What moves a hoist's rope guide along its drum is a small pin riding in the rope groove. Design that pin.

All distances are from the drum's axis. The steel drum has a round groove of 2.65 mm radius, centred at 55 mm, with a pitch of 6 mm. The pin points straight at the axis. It sits in an acetal carriage whose face is at 60 mm, in a 4.9 mm hole 12 mm deep.

The groove slides past at up to 0.7 m/s in both directions. Sideways push is a few newtons, and about 40 N if the guide runs onto its end switches. The pin should wear before the drum does, and it must not be able to work its way out. 100 a year.

The pin rubs on a steel drum at 0.7 m/s and should be the piece that wears. Phosphor bronze runs well on steel and is softer than it.

The tip is a half ball of 2.5 mm radius with its centre at 55 mm, in the middle of the groove. That leaves 0.15 mm at the sides, so the carriage follows closely in both directions, and 0.15 mm at the floor. The pin cannot work out of its hole, because the drum is in the way.

The 5 mm body is pressed 12 mm deep into the 4.9 mm hole, with a 0.5 mm chamfer to start it. The whole pin is 19.5 mm long. At 40 N and 5 mm from the carriage's face it bends with 16 MPa.

It is turned from rod, ball end first, and parted off.

The model, in CadQuery:

```python
"""Follower pin. Its pressed end lies on z = 0, which is 72 mm from the drum's axis; its ball end points up, toward the drum."""

import cadquery as cq

LEAD_IN = 0.5
DRUM_PITCH_D = 110
CARRIAGE_X = (-108, -88, -60)
FOLLOWER_D = 5
FOLLOWER_SEAT = 12
ROPE_X = -DRUM_PITCH_D / 2
FOLLOWER_L = ROPE_X - CARRIAGE_X[2] + FOLLOWER_D / 2 + FOLLOWER_SEAT

r = FOLLOWER_D / 2
pin = (
    cq.Workplane("XZ")
    .moveTo(0, 0)
    .lineTo(r - LEAD_IN, 0)
    .lineTo(r, LEAD_IN)
    .lineTo(r, FOLLOWER_L - r)
    .tangentArcPoint((0, FOLLOWER_L), relative=False)
    .close()
    .revolve(360, (0, 0, 0), (0, 1, 0))
)

result = pin
```
